The motor of a small diaphragm air pump turns at up to 9,000 rpm, and this part, fixed on its shaft, must move an acetal rod to and fro by 0.8 mm. The shaft is 1.0 mm across, with a knurl of 1.1 mm; measured from the motor's face, its bush ends at 0.6 mm, the shaft at 5.0 mm, and the rod's 3.0 mm eye, 3.3 mm wide, is centred at 3.2 mm. Air at 15 kPa on a 110 mm² diaphragm loads the eye with 1.65 N, which at 0.4 mm makes 0.66 mN m; the motor is pushed into the pump with this part already on it, the pump then runs for a third of each eight-hour day without service, and 10,000 are built a year.

A stroke of 0.8 mm takes a round cam with its shaft hole 0.4 mm off centre. It is turned and parted from brass bar, which cuts cleanly at this size and runs well in greased acetal; the hole is then drilled in a jig.

The cam is 2.96 mm across, so the 3.0 mm eye has 0.04 mm of play for grease. At 150 turns a second its surface slides at 1.4 m/s (π × 2.96 mm × 150), so a groove 0.5 mm wide and 0.15 mm deep at mid-length keeps a store of grease in the eye.

The 1.0 mm hole is pressed over the 1.1 mm knurl, which carries the torque without a screw. Beside the hole the thinnest wall is 0.58 mm, and 0.43 mm under the groove.

At 3.4 mm long, the cam fills the eye's width and stays 0.9 mm clear of the motor's bush. A 0.15 mm chamfer on its free end leads it into the eye as the motor goes in.

The model, in FreeCAD:

```python
"""Eccentric. Pressed on the knurl of the motor's shaft; its chamfer leads into the rod's eye, and its groove holds grease.
z = 0 is the end toward the motor, 1.5 mm from the motor's face; z points away from the motor"""

import FreeCAD as App
import Part
from FreeCAD import Vector

THROW = 0.4
CAM_D = 2.96
CAM_L = 3.4
EYE_D, GREASE_W, GREASE_DEPTH = 3, 0.5, 0.15
SHAFT_D = 1


def tube(d, bore, length):
    return Part.makeCylinder(d / 2, length).cut(Part.makeCylinder(bore / 2, length))


cam = Part.makeCylinder(CAM_D / 2, CAM_L)
top = [e for e in cam.Edges if e.CenterOfMass.z > CAM_L - 0.01]
cam = cam.makeChamfer(0.15, top)

groove = tube(EYE_D + 1, CAM_D - 2 * GREASE_DEPTH, GREASE_W)
groove.translate(Vector(0, 0, (CAM_L - GREASE_W) / 2))
cam = cam.cut(groove)

shaft = Part.makeCylinder(SHAFT_D / 2, CAM_L + 2, Vector(0, THROW, -1))
cam = cam.cut(shaft)

result = cam
Part.show(result)
```
